- Job: keep rain and water jets out of the turning joint between an instrument's fixed base and the yoke above it.
- Datum: the flat top of the base's rim, on the turning axis.
- Base: a collar 103 mm in diameter stands 5.5 mm up from the datum.
- Yoke: its bore is 109 mm, from 1 mm to 4.5 mm above the datum. Water arrives through the 1 mm gap below it.
- Motion: endless, slow, by hand. Drag no more than 0.05 N m.
- The yoke's weight, 32 N, seats a precision bearing. The seal must not lift it.
- -20 to 50 °C, sun and dust.
- 3,000 a year.

A face seal would push the yoke up, and so take part of the 32 N off its bearing. This one presses only outward: a thin lip on a sleeve that fits the base's collar.

The sleeve is about 1 mm thick and the full 5.5 mm high, which gives it a long bond. From its top the lip slopes out and down for 4 mm, 0.9 mm thick, to a free diameter of 109.6 mm. In the 109 mm bore that is 0.3 mm of squeeze all round. The tip runs 1.2 mm inside the bore's mouth.

Because the lip points down toward the gap, water that is forced in gets under it and presses it harder on the bore.

I estimate 2 N of pressure in all. Greased, at a friction of 0.3, that drags 2 x 0.0545 x 0.3 = 0.03 N m, still to be tested. EPDM stands sun and frost, and compression moulding suits a plain ring.

The model, in OpenSCAD:

```openscad
// Base seal. A thin greased lip that wipes the yoke's bore with about 2 N in all: it lifts nothing, and drags 0.03 N m.
// The datum, the flat top of the base's rim, is at z = 78.5 here.

$fn = 360;

base_top = 78.5;
collar_r = 51.5;
collar_top = 84;
lip_press = 0.3;
yoke_z = 79.5;
opening_r = 54.5;
root_r = 0.2;

lip_tip = [opening_r + lip_press, yoke_z + 1.2];
base_seal = [
    [collar_r, base_top],
    [collar_r + 0.9, base_top],
    [collar_r + 1, collar_top - 1.6],
    [lip_tip[0] - 0.7, lip_tip[1] - 0.6],
    lip_tip,
    [collar_r + 1, collar_top],
    [collar_r, collar_top]
];

// The half section (r, z), with the root of the lip rounded.
module section() {
    offset(r = -root_r, $fn = 48)
        offset(delta = root_r)
            polygon(base_seal);
}

rotate_extrude()
    section();
```
